Joins both ends of an open timing belt to a moving carriage. One design serves all four belt axes of a robot; 1,200 a year.

Datum: the belt loop's middle plane, and the carriage's underside.
- Belt: HTD 3M, 15 mm wide, back 1.2 mm thick. The clamped run's back is centred 9.77 mm to one side, with its teeth toward the middle. Its width is centred 17.5 mm below the carriage on two axes and 15.5 on the others.
- A keeper plate 8 mm thick lies between this part and the carriage. Two M4 screws, 7 mm deep, come through it 0.5 mm off the plane on the belt's side, ±7 mm along; an M3 screw sits midway.
- End faces are 40 mm apart. Each takes an M4 buffer stud, 0.5 mm off the plane and 18 mm down.
- Belt pull 170 N; buffer blows 500 N.
- Room: 13 mm toward the clamped run, 8 mm away from it, 28 mm down.
- The belt goes in before the carriage is fitted.

The belt's height differs by 2 mm between axes. A slot open toward the keeper accepts both: it is 17.3 mm deep, for 15 mm of belt and the 2 mm. Both ends are pushed in from above, in plain view, and the keeper then shuts them in.

The body is 6061 flat bar, 40 by 18 by 19 mm. Thirteen holes of 2.2 mm are drilled at the belt's 3 mm pitch, then a slot of 1.3 mm is sawn through them. What is left of each hole is a tooth groove, so no toothed cutter is needed. Each belt end has six teeth engaged: 170 / 6 = 28 N a tooth. The slot's mouth is chamfered by 0.4 mm to lead the belt in.

The buffers screw straight into the ends, so a blow passes along the block to the carriage's screws and not through the belt. The block reaches 27 mm below the carriage, 1 mm inside the limit.

CAD program (build123d, mm):

```python
"""Belt clamp."""

from functools import cache
from build123d import *

EDGE = 0.4  # lead-in of the slot's mouth
DOWN = (0, 0, -1)
SIDES = (-1, 1)
BUFFER_DROP = 18
BELT_PITCH = 3
PULLEY_D = 18.34
BELT_T = 1.2
CLAMP_L, CLAMP_H, CLAMP_X, CLAMP_SLOT, CLAMP_GRIP, KEEPER_T = 40, 27, (-5.8, 12.2), 1.3, 17.3, 8
CLAMP_SLOT_X = PULLEY_D / 2 + BELT_T / 2
CLAMP_SCREW_X = 0.5
CLAMP_SCREWS = [(CLAMP_SCREW_X, -7), (CLAMP_SCREW_X, 7)]


def spaced(length, pitch):
    """Holes at a pitch, centred on a length."""
    count = int((length - pitch / 2) // pitch) + 1
    return [(k - (count - 1) / 2) * pitch for k in range(count)]


STANDING = (Align.CENTER, Align.CENTER, Align.MIN)


def outline(*corners):
    """A face through corners (x, y), or (x, y, radius) where they are rounded."""
    with BuildSketch() as sketch:
        Polygon(*[corner[:2] for corner in corners], align=None)
        for radius in {corner[2] for corner in corners if len(corner) > 2}:
            spots = [Vector(corner[:2]) for corner in corners if corner[2:] == (radius,)]
            fillet([v for v in sketch.vertices() if any((Vector(v) - spot).length < 1e-6 for spot in spots)], radius)
    return sketch.sketch


def prism(plane, corners, start, end, mode=Mode.ADD):
    """An outline on plane, extruded from start to end along its normal."""
    extrude(plane.offset(start) * outline(*corners), amount=end - start, dir=plane.z_dir, mode=mode)


def block(xs, ys, zs, mode=Mode.ADD):
    with Locations((xs[0], ys[0], zs[0])):
        Box(xs[1] - xs[0], ys[1] - ys[0], zs[1] - zs[0], align=Align.MIN, mode=mode)


def about(size):
    return (-size / 2, size / 2)


def oblong(x, y, w, h, r=0):
    """The corners of a rectangle about (x, y)."""
    return [(x + u * w / 2, y + v * h / 2, *[r][: r > 0]) for u, v in ((-1, -1), (1, -1), (1, 1), (-1, 1))]


def bosses(spots, way, d, length, mode=Mode.ADD):
    with Locations(*[Plane(origin=spot, z_dir=way) for spot in spots]):
        Cylinder(d / 2, length, align=STANDING, mode=mode)


def holes(spots, way, d, depth):
    bosses(spots, way, d, depth, Mode.SUBTRACT)


def at_height(spots, z):
    return [(spot[0], spot[1], z) for spot in spots]


GROOVE_D, CLAMP_GROOVES = 2.2, [(CLAMP_SLOT_X - CLAMP_SLOT / 2 - 0.2, y, -KEEPER_T) for y in spaced(CLAMP_L - 2, BELT_PITCH)]


@cache
def make_belt_clamp():
    """Both ends of the belt are pushed into the slot from above, in plain view, where six teeth of each lie in the grooves; the keeper shuts them in.

    The idler's screw draws the belt to 40 N, which is what the motor's bearing takes. The drive's peak stretches
    the steel cords by under 1 mm, and a tooth can't climb out of the pulley with less than 3.8 mm of slack.
    """
    top, mouth = -KEEPER_T, CLAMP_SLOT / 2 + EDGE
    with BuildPart() as clamp:
        block(CLAMP_X, about(CLAMP_L), (-CLAMP_H, top))
        holes(CLAMP_GROOVES, DOWN, GROOVE_D, CLAMP_GRIP)
        prism(Plane.XY, oblong(CLAMP_SLOT_X, 0, CLAMP_SLOT, CLAMP_L), top - CLAMP_GRIP, top, Mode.SUBTRACT)
        prism(Plane.XZ, [(CLAMP_SLOT_X - mouth, top), (CLAMP_SLOT_X, top - mouth), (CLAMP_SLOT_X + mouth, top)], *about(CLAMP_L), Mode.SUBTRACT)
        holes(at_height(CLAMP_SCREWS, top), DOWN, 4, 10)
        holes([(CLAMP_SCREW_X, 0, top)], DOWN, 3, 7)
        for s in SIDES:
            holes([(CLAMP_SCREW_X, s * CLAMP_L / 2, -BUFFER_DROP)], (0, -s, 0), 4, 8.5)
    return clamp.part


result = make_belt_clamp()
```
